Please design the rail that guides one side of a pallet truck's fork carriage. Each truck has two, so 600 a year.

Two steel rollers, 52 mm across and 20 mm wide, run in it on horizontal axles. With the forks down their centres are 195 and 370 mm above the floor; both rise 115 mm. They push fore and aft, either way, with up to 9.4 kN each. A thrust pad on each axle end stands 2 mm beyond the roller's outer face and must find a surface to limit side play to about 0.5 mm.

The rail is welded by one long edge to the back of a 9.5 mm steel wall, whose lower edge is 225 mm above the floor. Sideways there is 38 mm from the rollers' inner faces to the ends of the pins in the lift's struts. It works indoors, with dust and little care.

A 9.4 kN roller on a 20 mm line of contact presses the track with 0.418 × √(9,400 × 210,000 / (20 × 26)) ≈ 815 MPa. Mild steel would roll out under that, so the rail is wear steel of 450 HB. It needs preheating before welding.

It is a milled channel, 76.2 × 31.75 mm in section. The groove is 52.5 mm wide, which gives the roller 0.5 mm of play between its two tracks. At 22.5 mm deep it takes the whole 20 mm roller, and its floor stops the thrust pad after 0.5 mm. That leaves flanges of 11.85 mm and a web of 9.25 mm.

The length is 370 mm, from 175 to 545 mm above the floor. The rollers' lines of contact travel from 195 to 485 mm, so they stay at least 20 mm from either end. Welding pulls the channel out of true, so the tracks get their last cut afterwards, both rails in one set-up.

The part in build123d (millimetres):

```python
"""Guide rail, lying on its back: x runs up the truck from the rail's middle, 360 mm above the floor; the groove opens toward +z, at z = 0."""

from functools import cache
from build123d import *

RAIL_T = 31.75
RAIL_W = 76.2
RAIL_Z = (175, 545)
MAST_ROLLER_D = 52
ADD = Mode.ADD
CUT = Mode.SUBTRACT
X, Y, Z = Vector(1, 0, 0), Vector(0, 1, 0), Vector(0, 0, 1)


def sketch_plane(axis, a):
    if isinstance(axis, Plane):
        return axis.offset(a), axis.z_dir
    return {"x": (Plane.YZ.offset(a), X), "y": (Plane.XZ.offset(-a), Y), "z": (Plane.XY.offset(a), Z)}[axis]


def outline(plane, corners):
    """A polygon; a corner's third number is its radius."""
    if sum(p[0] * q[1] - p[1] * q[0] for p, q in zip(corners, [*corners[1:], corners[0]])) < 0:
        corners = corners[::-1]
    with BuildSketch(plane) as sketch:
        Polygon(*[c[:2] for c in corners], align=None)
        for c in corners:
            if len(c) > 2 and c[2]:
                fillet(sketch.vertices().sort_by_distance((c[0], c[1], 0))[0], c[2])
    return sketch.sketch


def plate(axis, corners, a, b, mode=ADD):
    plane, way = sketch_plane(axis, min(a, b))
    extrude(outline(plane, corners), abs(b - a), dir=way, mode=mode)


def rect(u0, u1, v0, v1, r=0):
    return [(u0, v0, r), (u1, v0, r), (u1, v1, r), (u0, v1, r)]


def centred(w, h, r=0):
    return rect(-w / 2, w / 2, -h / 2, h / 2, r)


RAIL_GROOVE = (MAST_ROLLER_D + 0.5, 22.5)


@cache
def make_guide_rail():  # 9.4 kN on a roller presses the track with 815 MPa, where it yields at 2000; both tracks are finished together once welded to the wall
    with BuildPart() as part:
        plate("z", centred(RAIL_Z[1] - RAIL_Z[0], RAIL_W), -RAIL_T, 0)
        plate("z", centred(RAIL_Z[1] - RAIL_Z[0], RAIL_GROOVE[0]), -RAIL_GROOVE[1], 0, CUT)
    return part.part


result = make_guide_rail()
```
